We need a plate that ties the top of a robot's torso frame together, holds its neck and carries both arms. The datum is the neck's axis at the plate's underside.

- Two uprights reach up to the underside, with M4 nuts 74 either side, 15 ahead and behind.
- The neck housing hangs below on 2.9 mm screws, 37 either side, 20 behind and 18 ahead. Its upper bearing, 32 mm outside, touches the plate and must be kept in; the 23.5 mm neck turns through it.
- The collar sits on top, with screws 27 either side on the axis line.
- Each arm hangs on a flat steel strap whose inner face is 124.2 out. Its M4 screw comes from outside, 5.8 behind and 10.8 below.

People will lift the 10 kg robot by its arms, so allow 50 N upward at each strap. A servo stands up behind the plate, from 38 behind the axis. 1,500 a year.

Lifting by the arms is the worst load, because the straps hang well outside the uprights. I take 2.66 mm S235, laser-cut and zinc plated, with an ear bent down at each end so that the strap lies flat against steel.

The arms of the plate narrow to 26 mm from 91 mm out. There the strap's load has a lever of 34 mm: 50 x 34 = 1,700 N mm on 30.7 mm³, or 55 MPa against a yield of 235. The section through the middle hole bears more. Between the uprights' screws the lever is 125 - 74 = 51 mm, and the hole leaves 56 - 28 = 28 mm of width: 2,550 N mm on 33.0 mm³, or 77 MPa if the uprights take none of the bending. That still leaves room for a jerk. The ears' outer faces stand at 124.2 mm, and each holds a clinch nut, so the strap's screw goes in from outside with no second tool behind the ear.

The middle hole is 28 mm. It clears the turning neck by just over 2 mm all round and still covers the outer 2 mm of the bearing's ring, so the plate keeps the bearing in without a circlip. The back edge stops at 30 mm, clear of the servo.

The part in build123d (millimetres):

```python
"""Shoulder plate. Carries the neck; the arms' straps are screwed to its ears.

The origin lies on the neck's axis, 687.34 below the plate's underside. X points to the robot's left, Y backward, Z up.
"""

from build123d import *

SIDES = (1, -1)  # left, right
M3_CLEAR, M4_CLEAR = 3.4, 4.5
CLINCH_HOLE = {3: 4.2, 4: 5.4, 6: 8.7}
SHEET = 1.52
PLATE_T = 2.66
HAND_Y = -210
HAND_Z = 472
LEG_X = 60
SHOULDER_Z = 671
ARM_X = 125
ARM_WAY = Vector(0, HAND_Y, HAND_Z - SHOULDER_Z).normalized()
LEG_FLANGE_HOLES = (28, 30)
UPRIGHT_X = 83
SHOULDER_PLATE_Z, SHOULDER_PLATE_Y = 690, (-26, 30)  # top face
NECK_Z = SHOULDER_PLATE_Z - PLATE_T
ARM_EYE = -8
NECK_BEARING = (20, 32, 7)  # two 6804
COLLAR_SCREW_X = 27
HOUSING_SCREWS = [(37, 20), (-37, 20), (37, -18), (-37, -18)]


def corners(size, centre=(0, 0)):
    return [(centre[0] + i * size[0] / 2, centre[1] + j * size[1] / 2) for i in SIDES for j in SIDES]


def fold(flat, at, out, length, angle=90, t=SHEET, radius=None):
    """A bend, of inside radius t unless another is given, along an edge of a flat. Gives the bend, and the plane of the flange beyond it: x along the bend, y outward."""
    root, out = flat.from_local_coords(at), flat.x_dir * out[0] + flat.y_dir * out[1]
    edge, radius = out.cross(flat.z_dir), radius or t
    axis = Axis(root + flat.z_dir * (t + radius if angle > 0 else -radius), edge if angle > 0 else -edge)
    section = Face(Wire.make_polygon([root + edge * length / 2 * i + flat.z_dir * t * j for i, j in ((-1, 0), (1, 0), (1, 1), (-1, 1))]))
    turned = lambda point: Vector(Vertex(*point).rotate(axis, abs(angle)))
    return Solid.revolve(section, abs(angle), axis), Plane(origin=turned(root), x_dir=edge, z_dir=turned(root + flat.z_dir) - turned(root))


def flange(plane, outline, holes=(), radius=3, t=SHEET):
    """The flat beyond a bend. outline: its corners, starting with those on the bend; holes: (point in the piece, diameter)."""
    with BuildPart() as flat:
        with BuildSketch(plane) as sketch:
            Polygon(*outline, align=None)
            if radius:
                fillet([v for v in sketch.vertices() if v.Y > 0.01], radius)
            for at, d in holes:
                with Locations(tuple(plane.to_local_coords(Vector(at)))[:2]):
                    Circle(d / 2, mode=Mode.SUBTRACT)
        extrude(amount=t, dir=plane.z_dir)
    return flat.part


def tab(width, height):
    return [(-width / 2, 0), (width / 2, 0), (width / 2, height), (-width / 2, height)]


HIP_SCREWS = [hole for hand in SIDES for hole in corners(LEG_FLANGE_HOLES, (hand * LEG_X, 0))]
TOP_SCREWS = [(x, y) for x, y in HIP_SCREWS if abs(x) > LEG_X]  # straight above the outer screws in the uprights' feet, which a long hex blade reaches through the nuts under this plate


def arm_eye(hand):
    return Vector(hand * ARM_X, 0, SHOULDER_Z) + ARM_WAY * ARM_EYE


top, (front, back), y, wing = Plane.XY.offset(NECK_Z), SHOULDER_PLATE_Y, arm_eye(1).Y, 26
end = ARM_X - SHEET / 2 - 2 * PLATE_T
left = [(UPRIGHT_X - 1, front), (UPRIGHT_X + 8, y - wing / 2), (end, y - wing / 2), (end, y + wing / 2), (UPRIGHT_X + 8, y + wing / 2), (UPRIGHT_X - 1, back)]
with BuildPart() as plate:
    with BuildSketch(top):
        Polygon(*left, *[(-x, y) for x, y in reversed(left)], align=None)
        for centres, d in (([(0, 0)], NECK_BEARING[1] - 4), (HOUSING_SCREWS + [(hand * COLLAR_SCREW_X, 0) for hand in SIDES], M3_CLEAR), (TOP_SCREWS, M4_CLEAR)):
            with Locations(centres):
                Circle(d / 2, mode=Mode.SUBTRACT)
    extrude(amount=PLATE_T)
    for hand in SIDES:
        bend, ear = fold(top, (hand * end, y), (hand, 0), wing, -90, PLATE_T)
        add([bend, flange(ear, tab(wing, 18), [(arm_eye(hand), CLINCH_HOLE[4])], 6, PLATE_T)])

result = plate.part
```
